Six of these hold the breech of a toy ball shooter together, three on each side. Each goes in from outside, through a cheek plate and into the connector behind it. Both parts are 6.1 mm thick and repeat every 6.35 mm; their holes are 4.2 mm, with seats 5.0 mm wide and 1.0 mm deep at each face. Nothing may stand out behind the connector, and on the outside there is room for about 1 mm. If a ball sticks, the two parts try to slide past each other with 25 N at each pin. A child must be able to push it home with a thumb and take it out again. Plan for 600,000 a year.

The pin enters from one side only, so it needs a head that cannot go through and a catch at the far end. The head is a cap of 6.6 mm, wider than the 5.0 mm seat. It stands 1.0 mm high with a rounded edge, which suits a thumb and takes up the room outside. The pin lets go at about 20 N, but a plain cap would lie flat on the cheek with nothing to get under, and the tip is level with the connector, where no finger can push it. So the cap has a slot 0.4 mm high and 0.8 mm deep under its rim on two opposite sides, for the thumbnails or a flat key. The rim above each slot is 0.6 mm thick and 4.3 mm wide at its root. With half the pull at its very edge it bears 10 x 0.8 / 0.26 = 31 MPa, about half of what acetal can. These slots run the same way through the pin as those of the leg, so the mould forms them too.

The leg is two parts deep. It is split in the second, where its bead opens into the far seat and ends level with the connector's face. In the first it has a closed slot, and pads of 4.26 mm grip both holes.

Between the two parts the leg is left solid, 4.0 mm wide, as the 25 N acts there: 25 / 12.6 = 2 MPa. The weakest place is a little further on. The seats set the edges of the two holes 2.25 mm apart, and the leg is solid for only 1.2 mm of that. At a hole's edge the slot leaves 5.8 mm²: 25 / 5.8 = 4.3 MPa in shear, and 25 x 1.125 / 2.3 = 12 MPa in bending. Acetal bears about 60 MPa, so it is strong enough, and it springs well. The mould has many cavities parted along the pin's axis, so cap, slots and bead need no slides. The gate is on the cap's rim, above one of its slots.

The part in FreeCAD (millimetres):

```python
"""Capped pin."""

from math import radians, tan

import FreeCAD as App
import Part
from FreeCAD import Vector

PITCH = 12.7
LAYER = PITCH / 2
GAP = 0.25  # play between two layers
HOLE_D = 4.2
SEAT_H = 1.0
SHANK_D = 4.0  # runs free in a hole
PAD_D = 4.26  # of a tight leg: its halves spring against the hole's wall
COLLAR_D = 4.8  # free in its seat, so that only the sprung pads locate a leg and the pitch of two mouldings may differ
BEAD_D = 4.8
LEAD_IN, LEAD_OUT = 35, 58  # a bead's ramps, in degrees from the axis
SLIT = 0.9
SLOT = 2.0  # lets the two halves of a leg spring
SOLID = 0.6  # a leg is whole this far to each side of a plane of shear
CAP_D, CAP_H = 6.6, 1.0
NAIL_H, NAIL_DEPTH = 0.4, 0.8  # slots under the cap's rim, for the thumbnails or a flat key
COLLAR = GAP / 2 + SEAT_H  # from the boundary between two layers to the floor of a seat
BARB = (BEAD_D - HOLE_D) / 2


def turned(profile, angle=360):
    """A solid of revolution about x, from its radii along x."""
    points = [(profile[0][0], 0), (profile[-1][0], 0), *profile[::-1], (profile[0][0], 0)]
    face = Part.Face(Part.makePolygon([Vector(x, 0, r) for x, r in points]))
    return face.revolve(Vector(0, 0, 0), Vector(1, 0, 0), angle)


def bead(catch, tip):
    """Two halves, each as round as the shank, so that they pass the hole freely when sprung together; the open bead is a little oval."""
    radius, rise = SHANK_D / 2, 1 / tan(radians(LEAD_OUT))
    crest, nose = catch + BARB * rise, tip - 1.5 * BARB / tan(radians(LEAD_IN))
    half = turned([(crest - 2 * BARB * rise, radius - 2 * BARB), (crest, radius), (nose, radius), (tip, radius - 1.5 * BARB)], 180)
    half = half.translated(Vector(0, -(BEAD_D - SHANK_D) / 2, 0))
    return [half, half.rotated(Vector(0, 0, 0), Vector(1, 0, 0), 180)]


def pad(start, end):
    """A length of the leg that presses on the hole's wall, with a ramp before and behind."""
    ramp = SOLID * (PAD_D - SHANK_D) / 2 / BARB
    return [(start - ramp, SHANK_D / 2), (start, PAD_D / 2), (end, PAD_D / 2), (end + ramp, SHANK_D / 2)]


def slot(middle):
    """A round-ended slot along x, right through a leg in z."""
    r, z = SLOT / 2, -BEAD_D
    end = LAYER / 2 - SOLID
    x1, x2 = middle - end + r, middle + end - r
    wire = Part.Wire([
        Part.LineSegment(Vector(x1, -r, z), Vector(x2, -r, z)).toShape(),
        Part.Arc(Vector(x2, -r, z), Vector(x2 + r, 0, z), Vector(x2, r, z)).toShape(),
        Part.LineSegment(Vector(x2, r, z), Vector(x1, r, z)).toShape(),
        Part.Arc(Vector(x1, r, z), Vector(x1 - r, 0, z), Vector(x1, -r, z)).toShape(),
    ])
    return Part.Face(wire).extrude(Vector(0, 0, 2 * BEAD_D))


def leg():
    """A tight leg along x from the boundary between two layers. It is split in its last layer, and its bead catches in that layer's far seat.
    In the layer before that it has a closed slot and no bead. It has a pad in each hole."""
    collar, catch, tip = COLLAR_D / 2, 2 * LAYER - COLLAR, 2 * LAYER - GAP / 2
    split_leg = turned([
        (-GAP, collar), (COLLAR, collar), (COLLAR, SHANK_D / 2),
        *pad(2 * COLLAR, LAYER - 2 * COLLAR),
        *pad(LAYER + COLLAR, catch),
    ])
    split_leg = split_leg.fuse(bead(catch, tip))
    for k in range(2):
        split_leg = split_leg.cut(slot(k * LAYER + LAYER / 2))
    slit = Part.makeBox(LAYER, SLIT, 2 * BEAD_D, Vector(LAYER + LAYER / 2, -SLIT / 2, -BEAD_D))
    return split_leg.cut(slit).removeSplitter()


capped = Part.makeCylinder(CAP_D / 2, CAP_H, Vector(GAP / 2 - CAP_H, 0, 0), Vector(1, 0, 0))
rim = [e for e in capped.Edges if e.CenterOfMass.x < GAP / 2 - CAP_H + 0.01]
capped = capped.makeFillet(CAP_H / 4, rim)
for side in (-1, 1):
    corner = Vector(GAP / 2 - NAIL_H, side * CAP_D / 2 - NAIL_DEPTH, -CAP_D / 2)
    capped = capped.cut(Part.makeBox(2 * NAIL_H, 2 * NAIL_DEPTH, CAP_D, corner))
capped = capped.fuse(leg()).removeSplitter()

result = capped
Part.show(result)
```
